Three slotted light switches along the side of a linear slide tell a controller where the carriage is. This part rides on the carriage and interrupts their beams. Heights are from the machine bed, widths from the slide's centreline; 1,000 a year.

- Mounting: flat top at 52.3 mm height, two M3 button screws (heads 1.65 mm high) 10 mm apart along the travel, 21 mm off centre. Tool pads stand 10 mm either side of the carriage's middle. Nothing may reach 55.5 mm.
- Switch slots: from 36.8 to 41.8 mm off centre, open upward from 20.2 to 27.2 mm height. The screws that hold the switches stand in line with the slots, before and behind them; their heads reach 21.2 mm height.
- Screw heads on the slide's side reach out to 35.3 mm.
- At the home end one beam lies 11 mm before the end of the stroke and must clear 2 mm before the end. Another lies 10 mm beyond it and must break 1 mm past the end. At the far end a limit beam lies 10 mm beyond the stroke and must break 1 mm past it.

The switching points fix the width. The limit beam must break when the carriage's middle is 9 mm short of it, and the home beam must clear when the middle is 9 mm past. So the flag is 18 mm wide and centred, and each edge does one job. Being symmetrical, it also suits the far limit. It fits between the tool pads with 1 mm on each side.

It is laser cut from 0.8 mm DC01 steel, tumbled, bent once and blackened. The flat leg lies under the two screws. With their heads it reaches 54.75 mm, 0.75 mm below the tool.

The hanging leg stands between 38.2 and 39 mm off centre. It passes the screw heads on the slide's side by 2.9 mm and the nearer wall of the switch slots by 1.4 mm. It ends at 22.3 mm height, 4.9 mm down in the slot and 2.1 mm above its floor, and passes over the heads of the switches' screws by 1.1 mm.

CAD program (build123d, mm):

```python
"""Flag. x runs from the carriage's middle, y from the slide's centreline, z from the flat leg's underside, 52.3 mm above the machine bed."""

from build123d import *

CLEAR = {2.5: 2.9, 3: 3.4, 4: 4.5}
PAD_PITCH = (40, 42)
CAP_SCREWS = (10, PAD_PITCH[1])
FLAG_W, FLAG_T, FLAG_Y = 18, 0.8, (17, 39)
FLAG_DROP = 30


def grid(along, across):
    return [(x * along / 2, y * across / 2) for x, y in ((-1, -1), (1, -1), (1, 1), (-1, 1))]


def outline(corners, plane=Plane.XY):
    with BuildSketch() as shape:
        Polygon(*[corner[:2] for corner in corners], align=None)
        for u, v, radius in corners:
            if radius:
                fillet(shape.vertices().sort_by_distance((u, v, 0))[0], radius)
    face = shape.sketch.face()
    return plane * (face if face.normal_at().Z > 0 else -face)


FLAG_HOLES = [(x, y) for x, y in grid(*CAP_SCREWS) if y > 0]

root, out = FLAG_Y
section = [(root, 0, 0), (out - FLAG_T, 0, FLAG_T), (out - FLAG_T, -FLAG_DROP, 0), (out, -FLAG_DROP, 0), (out, FLAG_T, 2 * FLAG_T), (root, FLAG_T, 0)]
with BuildPart() as flag:
    extrude(outline(section, Plane.YZ), amount=FLAG_W / 2, both=True)
    with Locations(*FLAG_HOLES):
        Hole(CLEAR[3] / 2)

result = flag.part
```
